A pallet truck's rear cover is a 3 mm plastic shell that comes off for service. One screw on each side holds it, and this part gives that screw its thread.

Datum: the screw's axis, with x toward the rear and y outward from the truck.
- Frame: a flat upright steel rib. Its outer face lies 96.5 mm inboard of the cover's inside face, and runs from 81 to 13 mm ahead of the screw.
- Cover: its inside face leans 1.5° inward toward the rear. The screw is M5 and stands square to that face.
- Load: the cover's weight, and knocks from people and pallets.
- The same part must serve left and right.
- 400 a year, used indoors.

The screw sits 96.5 mm out from the rib and behind its rear edge, so the part has to reach out and then turn back. A folded strap of 4.76 mm S235 does both with one bend.

One leg runs straight out from the rib, 33 mm ahead of the screw, where there is flat plate to weld to. The other follows the cover's inside face at its 1.5° lean, so the screw pulls the plastic onto a flat seat and does not twist it. That leg runs 16 mm past the screw.

The plate is thick enough to tap directly: 4.76 mm holds about six turns of M5, so no nut is needed behind a closed cover. The strap is 30 mm high, and its inside bend radius is 6 mm.

It is symmetrical about the screw's height. Turned over, it fits the other side.

The model, in CadQuery:

```python
"""Cover bracket, drawn at its x and y in the truck, on the left side.

The screw's axis meets the cover's inside face at x = 452.9, y = 353.7; z = 0 is the screw's height.
"""

import math
import cadquery as cq

PLATE = 4.76
THICK = 9.53
BEND = {PLATE: 6}
OVER_FORKS, FORK_W = 685, 180
FORK_Y = (OVER_FORKS - FORK_W) / 2
REAR_WALL = 3
COVER_Y = 358
COVER_DRAFT = 1.5
COVER_SCREW = (453, 668)
TILLER_X = 405
BRACKET_X = 420

SIN, COS, TAN = (f(math.radians(COVER_DRAFT)) for f in (math.sin, math.cos, math.tan))


def seat(along, depth=REAR_WALL):
    """A point along the cover from its screw, at a depth in from the cover's outside face."""
    x, y = COVER_SCREW[0], COVER_Y - (COVER_SCREW[0] - TILLER_X) * TAN
    return (x + along * COS - depth * SIN, y - along * SIN - depth * COS)


def make_cover_bracket():
    outer = seat(BRACKET_X - COVER_SCREW[0])
    inner = (outer[0] + PLATE, outer[1] - PLATE * TAN - PLATE / COS)
    end_y = FORK_Y + THICK / 2

    bracket = (
        cq.Workplane("XY")
        .polyline([
            seat(16),
            outer,
            (outer[0], end_y),
            (inner[0], end_y),
            inner,
            seat(16, REAR_WALL + PLATE),
        ])
        .close()
        .extrude(15, both=True)
        .edges(cq.selectors.NearestToPointSelector((*outer, 0)))
        .fillet(BEND[PLATE] + PLATE)
        .edges(cq.selectors.NearestToPointSelector((*inner, 0)))
        .fillet(BEND[PLATE])
    )

    # screw hole, square to the cover
    screw = cq.Plane(origin=(*seat(0, REAR_WALL - 0.5), 0), xDir=(COS, -SIN, 0), normal=(SIN, COS, 0))
    hole = cq.Workplane(screw).circle(5 / 2).extrude(-(PLATE + 1))
    return bracket.cut(hole)


result = make_cover_bracket()
```
